Closes the back of a robot's base and carries its plugs. Datum: the base's flat rear face, its middle, and the foot; y sideways, z up, depth measured backward.
- Rear face: 195 high, 136 wide at z 40 and 130 near the top, with M4 threads at y ±58, z 32, 88 and 176.
- Behind the cover: a battery 70 × 18, standing out 16, at z 168; a small board 84 wide at z 136, up to 18 deep with its plugs; cables from an opening 96 × 80 centred at z 70.
- Two round sockets face backward: M36 at (24, 56) and M28 at (−24, 56). Each clamps a 3 mm wall with a ring nut and reaches 14 in from the wall's outside.
- An M12 air union, also for a 3 mm wall, in the +y side: depth 8.5, z 115.
- A student trips on a cable: 100 N on one plug.
- 60 a year; tooling has to pay off in one year. It should match painted castings.

Sixty a year can't carry a mould, and a folded sheet box would look foreign beside castings. I print it in PA12 powder and paint it.

Sockets and union ask for a 3 mm wall, so the whole shell is 3. It is 132 wide and 173 high, so that from z 40 up its sides run within 2 mm of the base's edges, with 16 mm corners and a 9 mm rounded edge. A depth of 26 leaves 23 inside, which clears board and battery. The sockets' inner ends stay 12 off the base, where their cables turn into the opening.

Six posts of Ø16 stand inside at the screws. The M4 heads bear on 8 mm of solid nylon, deep in slots 10 wide that open to the sides, so a pull on a plug goes straight to the base: 100 N over six screws is little. The holes are Ø36.4, Ø28.4 and Ø12.4, 0.4 over their threads, to allow for the powder's roughness and the paint.

The part in CadQuery (millimetres):

```python
"""Connector cover. It stands on x = 0 and reaches back."""

import cadquery as cq

CLEARANCE = {2.5: 2.9, 3: 3.4, 4: 4.5, 5: 5.5, 6: 6.6, 8: 9}
UNION = 12
ARM_SOCKETS = {"Servo": 36, "Signal": 28}  # shell diameters
BOX_DEPTH, BOX_WIDTH, BOX_BOTTOM, BOX_TOP = 26, 132, 20, 193
BOX_SCREWS = [(y, z) for y in (-58, 58) for z in (32, 88, 176)]
SOCKETS, AIR_INLET = [(24, 56), (-24, 56)], (-8.5, 115)  # sockets as (y, z) in the back; the air comes in at the +y side, as (x, z)

middle, height = (BOX_TOP + BOX_BOTTOM) / 2, BOX_TOP - BOX_BOTTOM


def rounded(width, height, radius, depth, back_radius):
    """A block from x = 0 back to -depth, with rounded corners and a rounded back edge."""
    return (
        cq.Workplane("YZ")
        .center(0, middle)
        .rect(width, height)
        .extrude(-depth)
        .edges("|X")
        .fillet(radius)
        .faces("<X")
        .edges()
        .fillet(back_radius)
    )


posts = cq.Workplane("YZ").pushPoints(BOX_SCREWS).circle(16 / 2).extrude(-BOX_DEPTH)
room = rounded(BOX_WIDTH - 6, height - 6, 13, BOX_DEPTH - 3, 6).cut(posts)
part = rounded(BOX_WIDTH, height, 16, BOX_DEPTH, 9).cut(room)

# screw holes, and slots for the heads that open to the sides
part = part.cut(cq.Workplane("YZ").pushPoints(BOX_SCREWS).circle(CLEARANCE[4] / 2).extrude(-8))
part = part.cut(
    cq.Workplane("YZ")
    .workplane(offset=-8)
    .pushPoints([(1.1 * y, z) for y, z in BOX_SCREWS])
    .slot2D(0.2 * 58 + 10, 10)
    .extrude(8 - BOX_DEPTH)
)

for shell, at in zip(ARM_SOCKETS.values(), SOCKETS):
    part = part.cut(cq.Workplane("YZ").center(*at).circle((shell + 0.4) / 2).extrude(-BOX_DEPTH))

part = part.cut(
    cq.Workplane("XZ", origin=(0, BOX_WIDTH / 2, 0))
    .center(*AIR_INLET)
    .circle((UNION + 0.4) / 2)
    .extrude(4)
)

result = part
```
